- Job: ties together the tops of two guide posts on which a robot's drive wheel slides up and down, and holds down the two wheel springs.
- Datum: the chassis plate's top face, midway between the posts; x toward the wheel, y along the robot, z up.
- Posts: 12 mm, at y ±45, ending square at z 64 with M6 threads.
- Springs: 19 mm outside, round the posts. Each pushes up with 38 N, and 47 N with the wheel fully up.
- The tyre also loads the post tops with about 70 N across and 30 N along, both posts together.
- Chassis: M6 nuts at (0, ±79).
- Room: x from −21 to 16.5, y ±92.
- Dry, dusty air under a cover. 600 a year.

The posts end 64 mm above the chassis and the nuts lie outside them, which suggests a top hat: a strip of 3 mm S235, laser cut and folded four times. It is 32 wide, as there is only 16.5 mm on the wheel's side.

The legs' inner faces are at y ±62. That clears the springs, which reach 54.5, and leaves room for the M6 heads, which begin near 74. The feet end at ±90.

With the wheel fully up, 47 N acts 17 mm from each leg. On a section of 32 × 3² / 6 = 48 mm³ that is 17 MPa, so the springs hardly bend it.

The four holes are 6.6 mm. This play lets the posts settle parallel before their screws are tightened. Zinc plating is enough under a cover.

The model, in OpenSCAD:

```openscad
// Spring bridge.

$fn = 96;
eps = 0.01;

CLEAR_6 = 6.6;  // clearance hole, ISO 273
PLATE = 4;
CHASSIS_Z = 102;
FLOOR_Z = CHASSIS_Z + PLATE;
GUIDE_Y = 45;
CARRIER_W = 32;
BRIDGE_T = 3;
BRIDGE_Z = 170;
BRIDGE_HALF = 62;
BRIDGE_END = 90;
BRIDGE_SCREW_Y = 79;

// Upright cylinders.
module rounds(d, z0, z1, at = [[0, 0]]) {
    for (p = at)
        translate([p[0], p[1], z0])
            cylinder(d = d, h = z1 - z0);
}

// Filled top-hat outline: feet at z0, crown at z1, with its crown and foot corners rounded.
// It runs past the feet's ends and below them by margin.
module hat(half, end, z0, z1, r_crown, r_foot, margin) {
    offset(r = r_crown) offset(delta = -r_crown)
        offset(r = -r_foot) offset(delta = r_foot)
            union() {
                translate([-end - margin, -margin])
                    square([2 * (end + margin), z0 + margin]);
                translate([-half, -margin])
                    square([2 * half, z1 + margin]);
            }
}

// Section of the folded sheet. The inside radius is the thickness.
module section(half, end, crown, t) {
    margin = 4 * t;
    intersection() {
        difference() {
            hat(half + t, end, t, crown + t, 2 * t, t, margin);
            hat(half, end, 0, crown, t, 2 * t, margin);
        }
        translate([-end, -t])
            square([2 * end, crown + 3 * t]);
    }
}

difference() {
    rotate([90, 0, 90])
        linear_extrude(CARRIER_W, center = true)
            section(BRIDGE_HALF, BRIDGE_END, BRIDGE_Z - FLOOR_Z, BRIDGE_T);
    rounds(CLEAR_6, -eps, BRIDGE_Z,
           [for (y = [GUIDE_Y, BRIDGE_SCREW_Y], j = [1, -1]) [0, j * y]]);
}
```
